The cap closes the top of an outrunner's spinning bell: it joins the magnet ring to the shaft and gives the propeller its seat. Heights are from the motor's mounting face.

- Shaft: 5.018 mm seat from 24 mm up, above a 6.6 mm collar. Permanent joint.
- Propeller: 20 mm hub, underside at 29.5 mm, clamped down by a nut.
- Magnet ring: bore 34.00 mm, outside 37 mm, top edge at 24.5 mm. Permanent joint.
- Fourteen magnets stand in the ring from 8 to 23 mm, between radii 15.75 and 16.98 mm, each 18 degrees wide. They need even spacing during bonding.
- Fixed windings reach up to 25 mm and need cooling air.
- Torque 0.62 N m, speed to 15,000 rpm, well balanced.
- 4,800 a year.

Runout matters most at 15,000 rpm, so the bore, spigot and propeller seat are turned from 7075-T6 bar, and the openings are milled afterwards.

A 9 mm hub makes the bore 5.5 mm long, and it is pressed onto the shaft. The disc's underside lies at 25.6 mm, 0.6 mm above the windings, and the disc is 2.1 mm thick. Six spokes, 2.6 mm wide, leave windows for air. Full torque puts 6.6 N on each at its outer end; over 7.6 mm that is at most 21 MPa.

The spigot is 34.04 mm, a 0.04 mm press in the ring, and the rim above it stops the ring at 24.5 mm. The spigot runs down to 20.5 mm. Its lowest 2.5 mm are cut into fourteen teeth, 2 mm wide, which stand between the magnet ends and set them on pitch without a separate jig. The rim's outer edge is rounded to 2.5 mm, and a 14 mm raised seat carries the propeller.

The part in build123d (millimetres):

```python
"""Bell cap."""

import math
from functools import cache
from build123d import *

EDGE = 0.3
STATOR_H = 15
Z_STATOR = 8
Z_TUBE = Z_STATOR + STATOR_H
POLES = 14
BELL_D, RING_H, Z_RING = 37, 18, 6.5
RING_WALL = 1.5  # keeps the iron behind the magnets under 1.7 T
RING_BORE = BELL_D - 2 * RING_WALL
Z_RIM = Z_RING + RING_H
Z_CAP_UNDER, Z_CAP_TOP, Z_SEAT = 25.6, 27.7, 29.5
BOSS_D = 9
Z_BOSS = 24
COMB_W, Z_COMB = 2, Z_TUBE - 2.5  # teeth on the cap's spigot set the magnets on pitch and guide the ring
CAP_ROUND, CAP_RECESS, SEAT_D, SEAT_FLARE = 2.5, 32, 14, 0.8
SPOKES, SPOKE_W, WINDOW_IN, WINDOW_OUT, WINDOW_R = 6, 2.6, 8, 15.6, 1.6
RING_PRESS = 0.04
SHAFT_D = 5


def outline(corners):
    """A flat face through corners (x, y, radius)."""
    with BuildSketch(mode=Mode.PRIVATE) as face:
        points = [c[:2] for c in corners]
        area = sum(a[0] * b[1] - a[1] * b[0] for a, b in zip(points, points[1:] + points[:1]))
        Polygon(*(points if area > 0 else points[::-1]), align=None)
        for x, y, radius in corners:
            if radius:
                fillet(face.vertices().sort_by_distance((x, y, 0))[0], radius)
    return face.sketch


def turned(profile):
    """The half section (radius, z) of a round piece, to revolve about z."""
    return Plane.XZ * outline([(*p, 0)[:3] for p in profile])


def cap_windows():
    with BuildSketch(mode=Mode.PRIVATE) as windows:
        Circle(WINDOW_OUT)
        Circle(WINDOW_IN, mode=Mode.SUBTRACT)
        with PolarLocations(WINDOW_OUT / 2 + 1, SPOKES):
            Rectangle(WINDOW_OUT, SPOKE_W, mode=Mode.SUBTRACT)
        fillet(windows.vertices(), WINDOW_R)
    return windows.sketch


def magnet_notch():
    """The room between two teeth of the comb, whose flanks are parallel."""
    half = math.pi / POLES
    apex, end = COMB_W / 2 / math.sin(half), BELL_D / 2 + 5
    return outline([(apex, 0, 0), (end, (apex - end) * math.tan(half), 0), (end, (end - apex) * math.tan(half), 0)])


@cache
def make_bell_cap():
    bore, spigot, rim = SHAFT_D / 2, (RING_BORE + RING_PRESS) / 2, BELL_D / 2
    section = [(bore, Z_BOSS + EDGE), (bore + EDGE, Z_BOSS), (BOSS_D / 2, Z_BOSS), (BOSS_D / 2, Z_CAP_UNDER), (CAP_RECESS / 2, Z_CAP_UNDER), (CAP_RECESS / 2, Z_COMB),
               (spigot - EDGE, Z_COMB), (spigot, Z_COMB + EDGE), (spigot, Z_RIM), (rim, Z_RIM), (rim, Z_CAP_TOP, CAP_ROUND), (SEAT_D / 2 + SEAT_FLARE, Z_CAP_TOP), (SEAT_D / 2, Z_SEAT), (bore, Z_SEAT)]
    with BuildPart() as cap:
        revolve(turned(section), Axis.Z)
        extrude(cap_windows(), amount=Z_SEAT, mode=Mode.SUBTRACT)
        with BuildSketch(), PolarLocations(0, POLES):
            add(magnet_notch())
        extrude(amount=Z_TUBE, mode=Mode.SUBTRACT)
    return cap.part


result = make_bell_cap()
```
